Nine of these U-shaped tubes carry R134a through the condenser of each chiller, so we need 9,000 a year. The high pressure switch opens at 18 bar gauge; take that as the load.

Put the datum midway between the two legs, at the middle of the fin pack's length. The legs run along x, 25.4 mm apart. They pass end plates whose outer faces are at x ±110.5 mm, and 109 fins between them. Holes in plates and fins are 9.72 mm. The tubes must carry the fins and pass heat to them without a gap.

All joints are to be on the right, where a torch can reach. There each leg receives the end of a 9.52 mm tube, which stops at x 118 mm and is brazed 6 mm deep. The closed end lies beyond the left plate, where the side cover leaves room to x −157 mm.

Bending one tube into a U saves the joints at the left end, so all brazing is done from the right. Annealed copper bends tightly, brazes well and conducts heat. I take 9.52 mm tube with a 0.75 mm wall, bent at a radius of 12.7 mm.

The tube slides through the 9.72 mm holes with 0.2 mm of play. It is then expanded from within to 9.72 mm outside and 8.25 mm bore, which closes the gap to every fin and fixes the end plates too.

The open ends reach x 124 mm and are belled to 10.9 mm. Each forms a socket 6 mm deep and 9.6 mm wide, so 0.08 mm is left for the braze and no separate coupling is needed.

The bell has the thinnest wall of the straight legs, 0.65 mm. At 18 bar it sees 1.8 × 9.6 / (2 × 0.65) = 13 MPa, low even for soft copper.

The model, in OpenSCAD:

```openscad
// Hairpin tube.

$fn = 96;

SHEET = 1.5;
TUBE = 9.52;  // 3/8 inch refrigeration tube, annealed
TUBE_WALL = 0.75;
SOCKET = 6;
BRAZE_GAP = 0.08;
// the hairpins are laced in with play, and then expanded and belled
SWOLLEN = 9.72;
SWOLLEN_BORE = 8.25;
BELL = 10.9;
TUBE_PITCH = 25.4;
COIL_HALF = 109;
HAIRPIN_END = 124;
LINE_R = TUBE_PITCH / 2;

BEND_X = -126 + LINE_R;  // centre of the bend
SWOLLEN_X = -COIL_HALF - SHEET - 1;
eps = 0.01;

// A rod along x in each leg of the hairpin.
module rods(d, x0, x1) {
    for (s = [-1, 1])
        translate([x0, 0, s * LINE_R])
            rotate([0, 90, 0])
                cylinder(d = d, h = x1 - x0);
}

// Both legs and the bend between them.
module hairpin(d, end) {
    rods(d, BEND_X - eps, end);
    translate([BEND_X, 0, 0])
        rotate([90, 0, 0])
            rotate([0, 0, 90])
                rotate_extrude(angle = 180)
                    translate([LINE_R, 0])
                        circle(d = d);
}

difference() {
    union() {
        hairpin(TUBE, HAIRPIN_END - eps);
        rods(SWOLLEN, SWOLLEN_X, HAIRPIN_END - eps);
        rods(BELL, HAIRPIN_END - SOCKET - TUBE_WALL, HAIRPIN_END);
    }
    hairpin(TUBE - 2 * TUBE_WALL, HAIRPIN_END - eps);
    rods(SWOLLEN_BORE, SWOLLEN_X, HAIRPIN_END - eps);
    rods(TUBE + BRAZE_GAP, HAIRPIN_END - SOCKET, HAIRPIN_END + eps);
}
```
